Behind the fixed beam of a gantry, a cable carrier follows the head from side to side. Its lower run needs something to lie on. One per machine, 200 a year.

Lengths are from the machine's centre, positive to the right seen from the front; heights are from the beam's centre line; depths from its flat rear face.

The carrier is 44 mm wide and 22 mm high. It lies with its underside 51.5 mm below the centre line and its middle 37 mm behind the beam. Its fixed end is held by two M3 screws at +42 mm, 15 mm to either side of that middle. At the left end of travel the carrier's bend reaches -309 mm. Cables join it from the right at about +105 mm.

The beam has M4 threads 38 mm below the centre line, at -250, -90 and +70 mm. Carrier and contents weigh about 10 N.

A long shelf with a lip carries 10 N easily, so the shape follows the carrier's path. It runs from -325 to +110 mm: 16 mm past the furthest reach of the bend on the left, and under the incoming cables on the right.

One 1.5 mm sheet of aluminium 5052 with two bends makes it. The front wall, nearly 25 mm high, lies on the beam and takes three M4 screws. The floor puts the carrier at its height. The rear lip rises about 10 mm and stands 3 mm behind the carrier, so the links cannot wander off the edge. In front, 13.5 mm stay free between carrier and wall, which clears the screw heads.

Two 3.4 mm holes in the floor hold the fixed end. The blank is laser-cut, and the low lip is bent first. Anodising keeps it from smearing grey on the links.

The model, in CadQuery:

```python
"""Carrier tray, where it stands in the machine: x from the machine's centre, y to the rear, z up from the bench.
The beam's centre line is at z = 441, its flat rear face at y = 253."""

import cadquery as cq

BOTH = (-1, 1)
CLEARANCE = {3: 3.4, 4: 4.5, 5: 5.5, 6: 6.6, 8: 9}
SHEET = 1.5
COLUMN_FRONT = 150
BEAM_Z = 441
BEAM_FRONT = 44
BEAM_BACK = -59
BEAM_BOLT_Y = 38
BEAM_Y = COLUMN_FRONT + BEAM_FRONT
CARRIER_TRAY, CARRIER_TRAY_Z, CARRIER_SCREWS = (-325, 110, 62), 388, (-250, -90, 70)  # from x, to x, width between the middles of wall and lip
CARRIER_Y = 290
CARRIER_FIXED_X = 20
CARRIER_END = (30, 44, 22)

CARRIER_HOLES = [(CARRIER_END[0] / 2 + 7, side * 15) for side in BOTH]

x0, x1, width = CARRIER_TRAY
front, floor = BEAM_Y - BEAM_BACK + SHEET / 2, CARRIER_TRAY_Z + SHEET / 2
wall_top, lip_top = floor + 24, floor + 9.5

# the sheet's outer and inner sides, bent at one thickness
y0, y1, z0 = front - SHEET / 2, front + width + SHEET / 2, CARRIER_TRAY_Z
y0_in, y1_in, z0_in = y0 + SHEET, y1 - SHEET, z0 + SHEET
r_in, r_out = SHEET, 2 * SHEET

tray = (
    cq.Workplane("YZ", origin=(x0, 0, 0))
    .moveTo(y0, wall_top)
    .lineTo(y0, z0 + r_out)
    .tangentArcPoint((y0 + r_out, z0), relative=False)
    .lineTo(y1 - r_out, z0)
    .tangentArcPoint((y1, z0 + r_out), relative=False)
    .lineTo(y1, lip_top)
    .lineTo(y1_in, lip_top)
    .lineTo(y1_in, z0_in + r_in)
    .tangentArcPoint((y1_in - r_in, z0_in), relative=False)
    .lineTo(y0_in + r_in, z0_in)
    .tangentArcPoint((y0_in, z0_in + r_in), relative=False)
    .lineTo(y0_in, wall_top)
    .close()
    .extrude(x1 - x0)
)

screws = (
    cq.Workplane("XZ", origin=(0, front - SHEET, BEAM_Z - BEAM_BOLT_Y))
    .pushPoints([(x, 0) for x in CARRIER_SCREWS])
    .circle(CLEARANCE[4] / 2)
    .extrude(-2 * SHEET)
)
carrier_holes = (
    cq.Workplane("XY", origin=(CARRIER_FIXED_X, CARRIER_Y, CARRIER_TRAY_Z))
    .pushPoints(CARRIER_HOLES)
    .circle(CLEARANCE[3] / 2)
    .extrude(SHEET)
)

result = tray.cut(screws).cut(carrier_holes)
```
